Please design the panel that closes the back of a bench chiller. The unit stands with its back to a wall, so nothing is used there daily, but service staff take the panel off to reach pump, tank and hoses. The case sides carry the lifting load; this panel holds their rear edges in place.

From the case front (x), the middle (y, service side negative) and the bench (z), in mm:

- The case ends at x 260; inside faces are at y ±98.5 and z 341.5.
- Case screws, M3: both sides, x/z 248/67, 248/307; far side also 248/331; top, x/y 251/0.
- Base upstand: rear face x 258.5, top z 31, M3 threads at y ±68, z 22, and an M4 earth stud at y 0, z 22.
- Just inside the service side stand a coupling block (to x 250, z 27.5–57.5), the mains inlet (to x 242, z 81.5–109.5) and the serial socket (to x 238, z 143–174).

We build 1,500 units a year, one panel each.

All the case screws come in from the sides and top, so the panel needs edges that face them. It is a shallow tray of 1.5 mm 5052 aluminium, laser-cut, folded and powder coated.

- **Three folds, 18 mm deep.** They hold six clinched M3 nuts and leave 0.3 mm to the case's sides and top. The foot has no fold: the sheet laps over the base's upstand and is held there by two countersunk screws.
- **Side folds start at z 33.** That is 2 mm above the upstand.
- **Cut back on the service side.** At full depth this fold would reach x 242 and hit the coupling block. From z 33 to 60 and from 75 to 180 it is only 9 mm deep, which clears the block by 1 mm and the inlet by 9 mm. Between these cuts it keeps its full depth for the screw at z 67.
- **No vents.** The wall behind would block them. The only other hole, 4.8 mm, lets the earth stud through.

The part in CadQuery (millimetres):

```python
"""Rear panel."""

import cadquery as cq

REAR, FAR, UP = cq.Vector(1, 0, 0), cq.Vector(0, 1, 0), cq.Vector(0, 0, 1)
FRONT = REAR * -1
BOTH = (-1, 1)
T = 1.5
BEND_R = 1.5
RELIEF = 4
CASE_PLAY = 0.3
FLANGE = 18
M3_HOLE = 3.6
M4_HOLE = 4.8
CSK_D = 6.3
M3_CLINCH = 4.2
DEPTH, HALF, BOTTOM, TOP = 260, 100, 8, 343
SILL_Z = 31
SEAM_SCREW_Z = 331
INNER = HALF - T - CASE_PLAY
FLOOR = BOTTOM + 2 * T
CEILING = TOP - T
CHASSIS_TOP = CEILING - CASE_PLAY
REAR_SCREW_Y, REAR_SCREW_Z = 68, 22

PANEL_SCREWS = [(248, 307), (248, 67)]
SEAM_SCREW = (248, SEAM_SCREW_Z)
TOP_SCREW = (251, 0, TOP)
REAR_SCREWS = [(REAR_SCREW_Y * s, REAR_SCREW_Z) for s in BOTH]
EARTH_POST = (0, REAR_SCREW_Z)


def flange(body, corner, out, up, width, height=FLANGE):
    """Folds a flange between two reliefs; corner is the middle of its outer edge."""
    section = cq.Plane(origin=corner, xDir=out, normal=out.cross(up))
    relief = (
        cq.Workplane(section)
        .center(0, T / 2)
        .box(2 * RELIEF, T, width + 2 * RELIEF)
    )
    outer = BEND_R + T
    strip = (
        cq.Workplane(section)
        .moveTo(-RELIEF, 0)
        .lineTo(-outer, 0)
        .tangentArcPoint((0, outer), relative=False)
        .lineTo(0, height)
        .lineTo(-T, height)
        .lineTo(-T, outer)
        .tangentArcPoint((-outer, T), relative=False)
        .lineTo(-RELIEF, T)
        .close()
        .extrude(width / 2, both=True)
    )
    return body.cut(relief).union(strip)


def block(x, y, z):
    """A box between limits."""
    return cq.Workplane("XY", origin=(x[0], y[0], z[0])).box(
        x[1] - x[0], y[1] - y[0], z[1] - z[0], centered=False
    )


low, high = SILL_Z + 2, CHASSIS_TOP - RELIEF
panel = block((DEPTH - T, DEPTH), (-INNER, INNER), (FLOOR, CHASSIS_TOP))
panel = flange(panel, (DEPTH, 0, CHASSIS_TOP), UP, FRONT, 2 * (INNER - RELIEF))
for s in BOTH:
    panel = flange(
        panel, (DEPTH, s * INNER, (low + high) / 2), FAR * s, FRONT, high - low
    )
for z in ((low, 60), (75, 180)):  # room for port block and sockets
    panel = panel.cut(block((DEPTH - FLANGE, DEPTH - 9), (-HALF, 0), z))

# screws and earth post in the rear face
panel = (
    panel.copyWorkplane(cq.Workplane("YZ", origin=(DEPTH, 0, 0)))
    .pushPoints(REAR_SCREWS)
    .cskHole(M3_HOLE, CSK_D, 90)
    .pushPoints([EARTH_POST])
    .hole(M4_HOLE)
)

# clinch nuts in the flanges
side_nuts = (
    cq.Workplane("XZ")
    .pushPoints(PANEL_SCREWS)
    .circle(M3_CLINCH / 2)
    .extrude(HALF, both=True)
)
seam_nut = (
    cq.Workplane("XZ")
    .pushPoints([SEAM_SCREW])
    .circle(M3_CLINCH / 2)
    .extrude(-HALF)
)
top_nut = (
    cq.Workplane("XY", origin=TOP_SCREW)
    .circle(M3_CLINCH / 2)
    .extrude(-3 * T)
)
panel = panel.cut(side_nuts).cut(seam_nut).cut(top_nut)

result = panel
```
